The right half of a toy robot's head (50,000 a year) closes against the left half and takes 110 N pressed on top. Taking x from the seam, y backward from the wheel axle and z up from the floor, the left half has a tongue 1.2 mm thick and 1.4 high, and screw bosses that end 17 mm beyond the seam at (y, z) = (38.7, 179.6), (3.2, 175.5) and (4.3, 134.3), for 2.6 x 8 screws driven from the right; the body shell's edge, in front and below, has its corners at (-0.3, 193.6), (-1.3, 178), (-18, 121), (30, 108.5) and (52, 95), the last four rounded by 40, 16, 60 and 18. Round the second and third screw the shell has rings of 8.4 bore, which reach 2 mm to either side of the seam. Inside sit a keypad, 62.4 wide, facing 4.5 degrees upward and reaching from 24 above its middle key at (48.8, 139) to 44 below, with side wings 21 to 23 deep, from that key to 22 below, that reach x = 40, and a 28 mm speaker, 5 deep, at (15.5, 159), facing outward under a leaf with two screws 38 apart, rising backward at 72 degrees.

Screws, speaker and wings all go in along x, so I mould this half in ABS and draw it toward the seam; one core forms the keypad window and the fittings. The wall is 2.5 mm.

Three tubes of 7.7 mm cross the seam to meet the left bosses. The front two pass through the shell's rings, where their draft has brought them to 8.1 mm, with 0.3 of play. Each has a 5.3 mm well that leaves a 2 mm floor under the screw head, so an 8 mm screw bites 6 mm. A cored block ties the rear tube to the corner of the head.

A rebate 1.6 deep takes the left half's tongue. The lower edge follows the shell's outline with a gap of 0.16.

The speaker drops into a ring of 28.3 bore behind 23 sound holes of 1.6 mm, with a boss on either side for its leaf. A grooved pocket takes the keypad's wing with 0.2 of play on each face, so the keypad needs no screws into the head. The 110 N on the top remains to be tested.

The part in CadQuery (millimetres):

```python
"""Head right. It is drawn toward +x and mirrored at the end, so the finished half lies toward -x from the seam."""

import math
import cadquery as cq

CASE_WALL = 2.5
WALL = 2
RIB = 1.3
DRAFT = 1
FINE_DRAFT = 0.6  # ribs, bosses, bores and notches
PLAY = 0.2
LEAD_IN = 0.6  # at the mouths of pockets
LIP_HEIGHT = 1.4  # tongue along each centre seam
LIP_PLAY = 0.05
PILOT, CLEARANCE, BOSS, HEAD_ROOM = 2.08, 2.9, 5.5, 5.3  # for tapping screws of 2.6
SCREW_FLOOR = 2
SHELL_HALF = 52
SHELL_FOOT = 36
FACE_AT, FACE_LEAN, FACE_PROUD = (-41.3, 143.3), 23, 5.7


def on_front(z):
    """The point (y, z) of the sloping front at that height."""
    return (FACE_AT[0] + FACE_PROUD / math.cos(math.radians(FACE_LEAN)) + (z - FACE_AT[1]) * math.tan(math.radians(FACE_LEAN)), z)


SHELL_SIDE = [(-70, SHELL_FOOT), (-63.3, 91.5, 16), (*on_front(101), 9), (*on_front(196), 9), (-0.3, 193.6), (-1.3, 178, 40),
              (-18, 121, 16), (30, 108.5, 60), (52, 95, 18), (52.5, 70), (30, 70), (30, SHELL_FOOT)]
HEAD_SIDE = [(-24, 108), (36.5, 96), (33.2, 122, 80), (37.8, 165, 25), (51, 186.2), (-8, 193.3)]
HEAD_FOOT, HEAD_BROW = (44, 105), (41.6, 179)  # (x, z) of its side
HEAD_TOP_R, HEAD_BACK_R = 10, 3.6
HEAD_SCREWS = [(38.7, 179.6), (3.2, 175.5), (4.3, 134.3)]
HEAD_BOSS_MEET = 17  # x at which the right and left bosses meet
HEAD_TUBE_D = 7.7
SOUND_ROWS = [(6.3, 168.3, 5), (4.2, 164.5, 6), (6, 160.6, 6), (3.7, 156.8, 6)]  # first hole and count
SOUND_PITCH, SOUND_D, SOUND_SLOPE = 3.8, 1.6, -4
SPEAKER_AT, SPEAKER_D, SPEAKER_DEPTH, SPEAKER_X = (15.5, 159), 28, 5, 38.5
CLAMP_SPAN = 38
CLAMP_ANGLE = 72
KEYPAD_AT, KEYPAD_LEAN, COVER_DEPTH = (48.8, 139), 4.5, 19
COVER_HALF = [(31.2, 24, 4), (31.2, -44, 3), (10.5, -32.5)]
WING_Z, WING_HALF, WING = -COVER_DEPTH - WALL, 40, (-22, 0)

KEYPAD = cq.Plane(origin=(0, *KEYPAD_AT), xDir=(-1, 0, 0),
                  normal=(0, math.cos(math.radians(KEYPAD_LEAN)), math.sin(math.radians(KEYPAD_LEAN))))

CLAMP_SCREWS = [(SPEAKER_AT[0] + way * CLAMP_SPAN / 2 * math.cos(math.radians(CLAMP_ANGLE)),
                 SPEAKER_AT[1] + way * CLAMP_SPAN / 2 * math.sin(math.radians(CLAMP_ANGLE))) for way in (1, -1)]


def seam_plane(x, at=(0, 0)):
    """A workplane parallel to the centre seam, with its origin at (y, z)."""
    return cq.Workplane("YZ", origin=(x, *at))


def outline(corners, x, inset=0):
    """A wire at x through corners (y, z, radius), drawn in by inset."""
    points = [cq.Vector(*corner[:2]) for corner in corners]
    following = points[1:] + points[:1]
    if sum(a.cross(b).z for a, b in zip(points, following)) < 0:
        return outline(corners[::-1], x, inset)
    wire = seam_plane(x)
    for i, (_, _, *radius) in enumerate(corners):
        before = (points[i] - points[i - 1]).normalized()
        after = (following[i] - points[i]).normalized()
        inward = cq.Vector(0, 0, 1).cross(before + after) * (1 / (1 + before.dot(after)))
        corner = points[i] + inward * inset
        if radius:
            turn = math.copysign(1, before.cross(after).z)
            r = radius[0] - turn * inset
            reach = r * math.tan(before.getAngle(after) / 2)
            start = corner - before * reach
            middle = corner + inward * (turn * r * (1 - 1 / inward.Length))
            wire = wire.lineTo(start.x, start.y).threePointArc(middle, corner + after * reach)
        elif i:
            wire = wire.lineTo(corner.x, corner.y)
        else:
            wire = wire.moveTo(corner.x, corner.y)
    return wire.close().val()


def ruled(*wires):
    return cq.Workplane(obj=cq.Solid.makeLoft(list(wires), True))


def prism(corners, x, height, draft=FINE_DRAFT, inset=0):
    """The outline at x pulled out by height. Its walls lean in by draft, or out if that is negative."""
    return ruled(outline(corners, x, inset),
                 outline(corners, x + height, inset + height * math.tan(math.radians(draft))))


def pin(x, at, d, length, draft=FINE_DRAFT):
    """A round pin, boss or bore of diameter d that starts at x, narrowing by draft."""
    r, end = d / 2, d / 2 - length * math.tan(math.radians(draft))
    return (cq.Workplane("XY", origin=(x, *at))
            .polyline([(0, 0), (0, r), (length, end), (length, 0)]).close()
            .revolve(360, (0, 0, 0), (1, 0, 0)))


def span(y0, y1, z0, z1):
    """A rectangle of the keypad, as (y, z) in the side view."""
    return [KEYPAD.toWorldCoords((0, y, z)).toTuple()[1:] for y, z in [(y0, z0), (y1, z0), (y1, z1), (y0, z1)]]


def pocket_frame(corners, start, length):
    """Four ribs that rise from a side wall to x = start and take the end of a wing. The pocket has a chamfered mouth."""
    pocket = ruled(outline(corners, start, -LEAD_IN), outline(corners, start + 2 * LEAD_IN),
                   outline(corners, start + length, length * math.tan(math.radians(FINE_DRAFT))))
    return prism(corners, start, length, -FINE_DRAFT, -RIB).cut(pocket)


def head_skin(inset=0):
    flank = cq.Plane(origin=(HEAD_FOOT[0], 0, HEAD_FOOT[1]), xDir=(0, 1, 0),
                     normal=(HEAD_BROW[1] - HEAD_FOOT[1], 0, HEAD_FOOT[0] - HEAD_BROW[0]))
    skin = prism(HEAD_SIDE, 0, HEAD_FOOT[0] + 2, DRAFT, inset)
    skin = skin.cut(cq.Workplane(flank).workplane(offset=-inset).rect(300, 300).extrude(20))
    skin = skin.faces(">X").edges(">Z").fillet(HEAD_TOP_R - inset)
    faces = [(face, face.normalAt()) for face in skin.faces().vals()]
    back = [edge for face, normal in faces if normal.y > 0.5 for edge in face.Edges()]
    others = [edge for face, normal in faces if normal.x > 0.2 or normal.z > 0.9 for edge in face.Edges()]
    rim = [edge for edge in back if any(edge.isSame(other) for other in others)]
    return skin.newObject(rim).fillet(HEAD_BACK_R - inset)


def seam_slab(inset):
    """The section of the head at the centre seam, as deep as the rebate."""
    return (cq.Workplane("YZ").add(head_skin(inset).faces("<X").wires())
            .toPending().extrude(LIP_HEIGHT + PLAY))


def sound_holes():
    return [(y + k * SOUND_PITCH, z + k * SOUND_PITCH * math.tan(math.radians(SOUND_SLOPE))) for y, z, count in SOUND_ROWS for k in range(count)]


def keypad_pocket():
    """It takes a wing of the keypad. Toward the head's back it has two ribs in place of a wall."""
    low, high, start = WING[0] - PLAY, WING[1] + PLAY, WING_HALF - 4
    pitch = (high - low + RIB) / 3
    pocket = pocket_frame(span(low, high, WING_Z - WALL - PLAY, WING_Z + PLAY), start, 10)
    pocket = pocket.union(prism(span(low - RIB, high + RIB, WING_Z + RIB, WING_Z + 6), start, 10, -FINE_DRAFT))
    for y in (low + k * pitch for k in range(3)):
        pocket = pocket.cut(prism(span(y + PLAY, y + pitch - RIB - PLAY, WING_Z - 1, WING_Z + 7), start, 10))
    return pocket


half = head_skin().cut(head_skin(CASE_WALL))

fittings = keypad_pocket()
for screw in HEAD_SCREWS:
    fittings = fittings.union(pin(-HEAD_BOSS_MEET, screw, HEAD_TUBE_D, 70, -FINE_DRAFT))

# the speaker's seat and the bosses of its clamp
fittings = fittings.union(pin(SPEAKER_X - 2, SPEAKER_AT, SPEAKER_D + 3, 9, -FINE_DRAFT))
for screw in CLAMP_SCREWS:
    fittings = fittings.union(pin(SPEAKER_X - SPEAKER_DEPTH, screw, BOSS, 12, -FINE_DRAFT))
fittings = (
    fittings
    .union(seam_plane(SPEAKER_X - 2, SPEAKER_AT).slot2D(CLAMP_SPAN + 2 * RIB, 2 * RIB, CLAMP_ANGLE).extrude(9))
    .cut(seam_plane(SPEAKER_X, SPEAKER_AT).circle((SPEAKER_D + 0.3) / 2).extrude(-3))
    .cut(seam_plane(SPEAKER_X - 1, SPEAKER_AT).circle((SPEAKER_D - 1.6) / 2).extrude(9))
)
beyond_seam = cq.Workplane("XY").box(HEAD_BOSS_MEET + 1, 70, 70, centered=False).translate((-HEAD_BOSS_MEET - 1, -15, 125))
fittings = fittings.intersect(head_skin(CASE_WALL / 2 + LIP_PLAY).union(beyond_seam))
half = half.union(fittings)

y, z = HEAD_SCREWS[0]  # this boss is tied to the corner
tie = prism([(y - 2.5, z - 1), (y - 2.5, z + 12), (y + 16, z + 12), (y + 9, z - 8.5)], 0, 50, -FINE_DRAFT)
half = half.union(tie.intersect(head_skin(1))).cut(pin(0, (y + 4.9, z + 3.1), 3.8, 30))

# the rebate for the tongue of the left half
half = half.cut(seam_slab(CASE_WALL / 2 - LIP_PLAY).cut(seam_slab(CASE_WALL + PLAY)))

# the white shell's outline, and the window for the keypad
half = half.cut(prism(SHELL_SIDE, -CASE_WALL, SHELL_HALF, DRAFT, -PLAY))
half = half.cut(prism(span(-50, COVER_HALF[0][1] + 0.9, -COVER_DEPTH - 1.5, 5), -WALL, COVER_HALF[0][0] + 0.6 + WALL))

for screw in HEAD_SCREWS:
    half = half.cut(pin(-HEAD_BOSS_MEET + SCREW_FLOOR, screw, HEAD_ROOM, 70, -FINE_DRAFT))
half = half.cut(seam_plane(-HEAD_BOSS_MEET).pushPoints(HEAD_SCREWS).circle(CLEARANCE / 2).extrude(3))
half = half.cut(seam_plane(SPEAKER_X).pushPoints(sound_holes()).circle(SOUND_D / 2).extrude(7))
for screw in CLAMP_SCREWS:
    half = half.cut(pin(SPEAKER_X - SPEAKER_DEPTH, screw, PILOT, 6.8))

result = half.mirror("YZ")
```
